Each leg of a tracked stair climber ends in a short upswept run that meets the next step. This part is that run's backbone; 400 are needed a year. Distances run from the drive pulley's axis toward the knee roller's axis, 227 mm away.
- The pulley's flanges have a radius of 35.5 mm, the knee roller's 34 mm.
- A steel side plate lies along the inner side. A plate carrying the pulley's outer bearing lies 80 mm further out, on two M6 screws at 52 and 78 mm.
- A slide rail lies underneath, its back 15 mm below the line of axes, on M6 screws at 100 and 165 mm.
- The belt returns overhead. Its teeth come lowest at 170 mm, 18.8 mm above the line of axes.
- Covers take M6 screws in the outer side at 108 and 158 mm.
- A step's edge can press up on the rail with 2.2 kN, and the belt pulls with up to 5.8 kN if one track does all the work.
- Left and right should be the same piece.

The space between side plate and bearing plate is 80 mm, and the rail sits 15 mm below the axes, so 80 × 30 × 3 mm S355 tube fits without packing. Its top clears the returning belt by 3.8 mm. It is sawn square to 149 mm. One end stands 38 mm from the pulley's axis, 2.5 mm clear of the flange; the other stops 40 mm short of the knee's.

The tube is welded along the side plate, so it hardly bends lengthwise. But a step's push acts on average 40 mm out from the plate and twists the tube with 2.2 kN × 40 mm = 88 N m. At the weld the lower wall bends with about 2.2 kN × 77 mm / 12 = 14 N m from the push on it, and 0.55 kN × 38.5 mm = 21 N m from its share of what the outer wall takes. Those 35 N m make 160 MPa if the tube's whole length shares them and 310 MPa if only half does, against S355's 355 MPa, so the wall holds. A 3 mm wall is too thin for threads that hold the belt's pull. The two M6 holes at 52 and 78 mm are therefore tapped after welding, through the wall and a strip behind it. Rail and cover screws carry less and get 9 mm holes for rivet nuts. All side holes go through both walls, which makes left and right one piece.

CAD program (CadQuery, mm):

```python
"""Rear beam."""

import cadquery as cq

LEAD_IN = 0.5
RIVET_NUT_D = 9
BEAM_W, BEAM_H, BEAM_WALL = 80, 30, 3
REAR_RUN = 227
BEAM_START, KNEE_ROOM = 38, 40
REAR_BEAM_END = REAR_RUN - KNEE_ROOM
IDLER_SCREWS_Y = (52, 78)
REAR_RAIL_SCREWS_Y = (100, 165)
REAR_COVER_SCREW_Y, REAR_SHIELD_SCREW_Y = 108, 158


def tube_radius(wall):
    return 1.5 * wall


def box_tube(w, h, wall, start, end):
    def bar(width, height, radius):
        return (
            cq.Workplane("XZ", origin=(0, start, 0))
            .rect(width, height)
            .extrude(start - end)
            .edges("|Y")
            .fillet(radius)
        )

    return bar(w, h, tube_radius(wall)).cut(bar(w - 2 * wall, h - 2 * wall, tube_radius(wall) - wall))


def in_both_walls(d, places):
    return (
        cq.Workplane("YZ")
        .pushPoints([(y, 0) for y in places])
        .circle(d / 2)
        .extrude(BEAM_W / 2, both=True)
    )


def in_bottom_wall(d, places):
    return (
        cq.Workplane("XY")
        .pushPoints([(0, y) for y in places])
        .circle(d / 2)
        .extrude(-BEAM_H / 2)
    )


end = REAR_BEAM_END

# Holes for the countersunk rivet nuts
result = (
    box_tube(BEAM_W, BEAM_H, BEAM_WALL, BEAM_START, end)
    .cut(in_both_walls(RIVET_NUT_D, (REAR_COVER_SCREW_Y, REAR_SHIELD_SCREW_Y)))
    .cut(in_bottom_wall(RIVET_NUT_D, REAR_RAIL_SCREWS_Y))
    .faces("<X or >X or <Z")
    .edges("%CIRCLE")
    .chamfer(LEAD_IN)
)

# Threads for the idlers' screws
result = result.cut(in_both_walls(6, IDLER_SCREWS_Y))
```
